The lid of a slurry drum is held by six swing bolts. This part is the pivot end of one: it turns on a cross bolt and carries the 12.7 mm steel rod that goes down to the lid. 900 a year.

From the pivot axis:
- the cross bolt is 12.7 mm;
- it sits between two ears with 23 mm between their inner faces;
- the drum wall is 23 mm away;
- the rod leaves at right angles, midway between the ears.

The rod pulls with 17 kN. Slackened, it is swung outward through up to 154 degrees and has to stay where it is left, against a moment of 0.63 N·m. For this we stock disc springs, 28 × 14.2 × 0.8 mm, 1.8 mm high when free; they press with 670 N at 1.2 mm.

The drag comes from one disc spring on each side. At 1.2 mm each they leave 23 − 2.4 = 20.6 mm, so that is the eye's length. They slip first at their inner edges, 7.1 mm from the axis: with friction of 0.15 that gives 2 × 670 × 0.15 × 7.1 = 1.4 N·m, over twice the weight's moment.

A 30 mm diameter gives each spring a full seat inside the 0.5 mm chamfers, and clears the drum wall by 8 mm. The bore is 13 mm for the 12.7 mm bolt. Beside it the mean stress is 17,000 / (17 × 20.6) = 49 MPa. I estimate a peak of 155 MPa at the bore, to be tested.

The rod is welded on, so the steel is S355, which welds well. A flat-bottomed socket, 13 mm across and 2 mm deep, locates the rod square and leaves 6.5 mm to the bore. The eye is turned, drilled and parted from bar; the socket is milled. Zinc plating follows.

The part in CadQuery (millimetres):

```python
"""Swing eye."""

import cadquery as cq

EAR_GAP = 23
EYE_D, EYE_BORE, EYE_CHAMFER, EYE_SOCKET_D, EYE_SOCKET = 30, 13, 0.5, 13, 2
DRAG_FITTED = 1.2
EYE_L = EAR_GAP - 2 * DRAG_FITTED

eye = (
    cq.Workplane("XY")
    .cylinder(EYE_L, EYE_D / 2)
    .edges("%CIRCLE")
    .chamfer(EYE_CHAMFER)
    .faces(">Z")
    .workplane()
    .hole(EYE_BORE)
)
socket = (
    cq.Workplane("XZ", origin=(0, -EYE_D / 2, 0))
    .circle(EYE_SOCKET_D / 2)
    .extrude(-EYE_SOCKET)
)
eye = eye.cut(socket)  # locates the rod for welding

result = eye
```
